The control box on a feed gantry hangs in a dusty house where water splashes, and its door has to seal to IP54. Sizes are from the door's centre.

- Door: flat inside, 297 x 397 mm within a folded rim, with a 1.5 mm radius in the corner of the fold.
- Box front: an upright lip 14 mm wide on each side, outer edges 292 mm apart. Along the top and bottom there is only the 1.5 mm edge of a plate, outer faces 386 mm apart.
- Shut, the door's inner face stands 3.75 mm from the box.
- The door has two hinges and one latch, turned by hand, so the seal must not push hard.
- The latch's nut reaches 130 mm to the side.
- 150 a year.

With a single latch the seal has to be soft, so it is closed-cell foam, which also does not soak up water. One frame die-cut from sheet has no joints at the corners, where strips would leak.

It is 5 mm thick, and the 3.75 mm gap squeezes it by a quarter. At about 0.04 MPa over the two side lips, 2 x 10 x 386 mm, the door is pushed with some 0.3 kN, shared by the hinges and the latch.

Outside it measures 294 x 394 mm, 1.5 mm inside the rim all round, so it lies flat and clear of the fold's radius. The band is 11 mm wide. It covers 10 mm of each side lip, and the thin top and bottom edges press into it 4 mm from its outer border. Its inner border is 136 mm from the centre, 6 mm clear of the latch's nut.

The part in CadQuery (millimetres):

```python
"""Door gasket."""

import cadquery as cq

LEAD_IN = 1  # half of it is the radius in the opening's corners
DOOR_W = 300
DOOR_H = 400
BOX_R = 1.5
GASKET = (DOOR_W - 6, DOOR_H - 6)
GASKET_W = 11
GASKET_T = 5
GASKET_OPENING = [size - 2 * GASKET_W for size in GASKET]
outside = GASKET
inside = GASKET_OPENING
thickness = GASKET_T

opening = (
    cq.Workplane("XY")
    .rect(*inside)
    .extrude(thickness)
    .edges("|Z")
    .fillet(LEAD_IN / 2)
)

result = (
    cq.Workplane("XY")
    .rect(*outside)
    .extrude(thickness)
    .edges("|Z")
    .fillet(BOX_R)
    .cut(opening)
)
```
